Operators of a soldering robot change fixtures several times a day. This part is what the fixtures stand on; it travels at up to 500 mm/s. 600 are needed a year. Datum: middle of the part, z = 0 on the saddle that carries it.

- Saddle: two walls along y, each from x 61 to 70 on its side and 110 long. M4 threads at (±65.5, ±38), and 4 mm dowels standing 4 mm high at (±65.5, 0).
- Fixtures: up to 8 kg, held by M4 screws and placed by pins with M4 shanks, at positions that differ from product to product.
- A second, equal place lies 326 mm away in x; hands need at least 120 mm between the two.
- Hot tips come down to z 20 when they lean.
- Sag under a fixture: below 0.02 mm.
- Solder drops and flux fall on it.

Fixtures vary, so the top gets a regular grid rather than holes for one product: 20 M4 threads, five at 38 mm by four at 32 mm. Plate 8 mm thick gives each thread two diameters of length.

The walls carry the plate over 131 mm. With 80 N in the middle it sags 80 × 131³/(48 × 70,000 × 6,827) = 0.008 mm. The top also stays 12 mm under the lowest tip position.

At 190 mm wide, the part leaves 136 mm to the next place. Its depth is 160 mm.

I mill it from 6061-T6 plate in two set-ups and anodise it. Four M4 screws hold it from above, with heads 0.4 mm below the surface so that a fixture lies flat. The dowel holes are blind, 5.5 mm deep from below, so solder can't fall into them. A table that is taken off should go back to the same place. With two round holes, with 0.02 mm of play, some wouldn't go onto their dowels, as the 131 mm between them, milled to ±0.02 mm in table and saddle alike, can differ by 0.04 mm. So only the hole at x -65.5 is round, and the one at x 65.5 is a slot 4.02 mm wide and 5 mm long in x, equally deep; the round one sets the place and the slot only the angle.

The model, in OpenSCAD:

```openscad
// Table.

$fn = 96;

function grid(first, second) = [for (a = first, b = second) [a, b]];
function both(size, about = 0) = [about - size, about + size];
function row(pitch, count, about = 0) =
    [for (k = [0 : count - 1]) about + pitch * (k - (count - 1) / 2)];

THREAD = 4;
CLEAR = 4.5;
SPOTFACE = 8;
FIT = 0.02;  // reamed this much under a pin that is pressed in, and over one that slips in
LEAD_IN = 0.4;
DOWEL = 4;
TABLE_SIZE = [190, 160, 8];
TABLE_R = 3;
TABLE_GRID = grid(row(38, 5), row(32, 4));
TABLE_SCREWS = grid(both(65.5), both(38));
TABLE_DOWELS = [for (x = both(65.5)) [x, 0]];
DOWEL_DEPTH = 5.5;
SLOT_LENGTH = 5;

t = TABLE_SIZE[2];
eps = 0.01;

module plate() {
    linear_extrude(t)
        offset(r = TABLE_R)
            square([TABLE_SIZE[0] - 2 * TABLE_R, TABLE_SIZE[1] - 2 * TABLE_R], center = true);
}

module tapped(places, m) {
    for (p = places)
        translate([p[0], p[1], -eps])
            cylinder(d = m, h = t + 2 * eps);
}

module counterbored(places, sunk) {
    for (p = places)
        translate([p[0], p[1], 0]) {
            translate([0, 0, -eps])
                cylinder(d = CLEAR, h = t + 2 * eps);
            translate([0, 0, t - sunk])
                cylinder(d = SPOTFACE, h = sunk + eps);
        }
}

module reamed(place, d, depth) {
    translate([place[0], place[1], -eps]) {
        cylinder(d = d, h = depth + eps);
        cylinder(r1 = d / 2 + LEAD_IN + eps, r2 = d / 2, h = LEAD_IN + eps);
    }
}

module slotted(place, length, d, depth) {
    translate([place[0], place[1], -eps])
        linear_extrude(depth + eps)
            hull()
                for (x = both((length - d) / 2))
                    translate([x, 0])
                        circle(d = d);
}

difference() {
    plate();
    tapped(TABLE_GRID, THREAD);
    counterbored(TABLE_SCREWS, 4.4);
    // the hole sets the place, the slot only the angle
    reamed(TABLE_DOWELS[0], DOWEL + FIT, DOWEL_DEPTH);
    slotted(TABLE_DOWELS[1], SLOT_LENGTH, DOWEL + FIT, DOWEL_DEPTH);
}
```
